Datum: centre of the rear face; z toward the fingers, x along the jaws' travel.
- Houses the double-acting piston of a small parallel gripper, at 6 bar.
- Piston: for a 12 mm bore ending at z 21.5; its seal sweeps z 10.8 to 17.2. The 5 mm rod runs in a 5 x 8 x 4 bush and a 5 x 1 O-ring.
- Rear plug: 13 mm, to z 6.75, with a 13.7 mm flange from z 1 to 2.35. A stem with a 13.75 mm spigot, 1 mm long, holds it; M3 screws at (8.5, 5.2) and (-8.5, -5.2).
- Two levers, 2.4 thick, hubs 3.6: 2 mm pins at x ±7, z 33.5, each loaded with 48 N. They go in from the front.
- Jaw guide on the front face, z 38: M1.6 at (±10, ±6), 2 mm dowels at (4, 5.6) and (-4, -5.6).
- Two M3 air fittings; a 4 mm round switch beside the piston.
- Side mounting: two 3 mm holes right through along y, at x ±8, z 25. This tool hangs on the stem and leaves them free.
- 800 a year.

One block of 6061-T6, 23 x 16.4 x 38 mm, is milled from all six sides, with the cylinder first. Hard anodising gives the bore a wearing surface, and 800 a year does not call for a casting die.

The bore is 12 mm, but its rear 9.6 mm is opened to 13. The piston's seal therefore passes the rear port at z 8.5 without being cut. The front port opens at z 20.5, so both lie clear of the seal's sweep. Seats for the bush and the rod's O-ring follow in line.

The switch gets a keyhole groove along one side. Beside it the pressure wall is thinnest, 0.9 mm: 0.6 × 6.5/0.9 = 4.3 MPa.

A 2.5 mm slot from the front takes the levers. Its middle is 9.6 mm deep, but its ends only 6.5 mm, so each hub rests 0.2 mm from its final height while its pin goes in. The pin holes are reamed right through in a jig.

The model, in build123d:

```python
"""Gripper body."""

import math
from build123d import *

PITCH = {1.6: 0.35, 2: 0.4, 2.5: 0.45, 3: 0.5, 5: 0.8, 6: 1}  # ISO 261 coarse threads
CORE = {1.6: 1.25, 2: 1.6, 2.5: 2.05, 3: 2.5, 5: 4.2, 6: 5}
PRESS = -0.02
EDGE, FINE_EDGE = 0.4, 0.3  # chamfers on milled edges and at the mouths of holes
BODY_W = 23
BODY_T = 16.4
BODY_L = 38
BORE = 12
BORE_L = 21.5
RECESS_D = 13.8
RECESS_L = 2.5
CAP_BORE = 13
CAP_BORE_L = 9.6
ROD_GLAND_D = 6.7
ROD_GLAND_L = 1.4
ROD_BUSH_D, ROD_BUSH_L, ROD_WAY = 8, 4, 5.2  # sintered bush 5 x 8 x 4; beyond the seal the rod runs free
PORTS = {"shut": (5, 20.5), "open": (-5, 8.5)}  # M3 ports: y, z
PORT_THREAD, PORT_WAY, PORT_DEPTH = 4, 1.5, 9.5
SIDE_FLUTE_W, FLUTE_W, FLUTE_DEPTH = 8.5, 4, 0.6
SWITCH_D = 4
SWITCH_X = -9.4
SWITCH_NECK = 3
SWITCH_WAY = 22
MOUNT_X, MOUNT_Z, MOUNT_D = 8, 25, 3
STEM_SCREWS = [(8.5, 5.2), (-8.5, -5.2)]
STEM_THREAD = 6
PIVOT_X = 7
PIVOT_Z = 33.5
PIN = 2
WELL_L, WELL_W, WELL_DEPTH = 16.2, 2.5, 9.6
SHELF_L, SHELF_DEPTH = 19.8, 6.5  # the well's shallow ends seat the levers' hubs until their pins go in
GUIDE_SCREWS = [(x, y) for x in (-10, 10) for y in (-6, 6)]
GUIDE_DOWELS = [(4, 5.6), (-4, -5.6)]
DOWEL_SEAT = 2.6
DOWEL_DRILLED = 3.2
GUIDE_THREAD = 4.5
SEAL_LEAD = 0.6
X, Y, Z = Vector(1, 0, 0), Vector(0, 1, 0), Vector(0, 0, 1)


def outline(points, plane=Plane.XY, r=0):
    """A closed outline on a plane, with rounded corners if r is given."""
    with BuildSketch(plane) as sketch:
        with BuildLine():
            Polyline(*points, close=True)
        make_face()
        if r:
            fillet(sketch.vertices(), r)
    return sketch.sketch


def spin(points, mode=Mode.ADD, at=(0, 0, 0), along=Z):
    """Revolves a half section of (diameter, height) about an axis."""
    axis = Plane(at, z_dir=along)
    section = Plane(at, x_dir=axis.x_dir, z_dir=-axis.y_dir)
    revolve(outline([(d / 2, z) for d, z in points], section), Axis(at, along), mode=mode)


def hole(at, along, d, depth, point=False):
    """A hole from its mouth; with point it ends in the cone of a 140 degree drill."""
    spin([(0, 0), (d, 0), (d, depth), (0, depth + point * d / 2 * math.tan(math.radians(20)))], Mode.SUBTRACT, at, along)


def through(at, along, d, length, lead):
    """A through hole with a chamfer at each mouth."""
    spin([(0, 0), (d + 2 * lead, 0), (d, lead), (d, length - lead), (d + 2 * lead, length), (0, length)], Mode.SUBTRACT, at, along)


def chamfer_ends(part, axis, size):
    """Chamfers the edges of the first and the last face along an axis."""
    levels = part.edges().group_by(axis)
    chamfer(levels[0] + levels[-1], size)


def tapped(at, along, d, depth):
    """A blind thread, with its core hole three pitches deeper."""
    hole(at, along, d, depth)
    hole(at, along, CORE[d], depth + 3 * PITCH[d], point=True)


def step_in(d, z):
    """Half-section points of a 30 degree lead-in to a bore."""
    return [(d + SEAL_LEAD, z), (d, z + SEAL_LEAD / 2 / math.tan(math.radians(30)))]


side, top, bush_end = BODY_T / 2, BODY_W / 2, BORE_L + ROD_BUSH_L
with BuildPart() as part:
    with BuildSketch() as plan:
        Rectangle(BODY_W, BODY_T)
        chamfer(plan.vertices(), EDGE)
    extrude(amount=BODY_L)
    chamfer_ends(part, Axis.Z, FINE_EDGE)
    with BuildSketch():
        with Locations((0, side), (0, -side)):
            Rectangle(SIDE_FLUTE_W, 2 * FLUTE_DEPTH)
        with Locations((top, 0)):
            Rectangle(2 * FLUTE_DEPTH, FLUTE_W)
    extrude(amount=BODY_L, mode=Mode.SUBTRACT)
    # cylinder and seat of the bush, with their lead-ins, then the square-edged gland of the rod's seal
    spin([(0, 0), (RECESS_D, 0), (RECESS_D, RECESS_L), *step_in(CAP_BORE, RECESS_L), (CAP_BORE, CAP_BORE_L), *step_in(BORE, CAP_BORE_L), (BORE, BORE_L),
          *step_in(ROD_BUSH_D, BORE_L), (ROD_BUSH_D, bush_end), (ROD_GLAND_D, bush_end), (ROD_GLAND_D, bush_end + ROD_GLAND_L), (ROD_WAY, bush_end + ROD_GLAND_L),
          (ROD_WAY, BODY_L), (0, BODY_L)], Mode.SUBTRACT)
    for length, depth in ((SHELF_L, SHELF_DEPTH), (WELL_L, WELL_DEPTH)):
        with BuildSketch(Plane.XY.offset(BODY_L)):
            SlotOverall(length, WELL_W)
        extrude(amount=-depth, mode=Mode.SUBTRACT)
    for y, z in PORTS.values():
        tapped((top, y, z), -X, 3, PORT_THREAD)
        hole((top, y, z), -X, PORT_WAY, PORT_DEPTH, point=True)
    # keyhole groove for a 4 mm round switch
    hole((SWITCH_X, 0, 0), Z, SWITCH_D, SWITCH_WAY)
    with BuildSketch(Plane.YZ.offset(-top)):
        with Locations((0, (SWITCH_WAY - SWITCH_NECK) / 2)):
            SlotOverall(SWITCH_WAY + SWITCH_NECK, SWITCH_NECK, rotation=90)
    extrude(amount=top + SWITCH_X, mode=Mode.SUBTRACT)
    for sign in (-1, 1):
        through((sign * MOUNT_X, -side, MOUNT_Z), Y, MOUNT_D, BODY_T, FINE_EDGE)
        through((sign * PIVOT_X, -side, PIVOT_Z), Y, PIN + PRESS, BODY_T, FINE_EDGE)
    for x, y in STEM_SCREWS:
        tapped((x, y, 0), Z, 3, STEM_THREAD)
    for x, y in GUIDE_SCREWS:
        tapped((x, y, BODY_L), -Z, 1.6, GUIDE_THREAD)
    for x, y in GUIDE_DOWELS:
        hole((x, y, BODY_L), -Z, PIN + PRESS, DOWEL_SEAT)
        hole((x, y, BODY_L), -Z, PIN - 0.1, DOWEL_DRILLED, point=True)

result = part.part
```
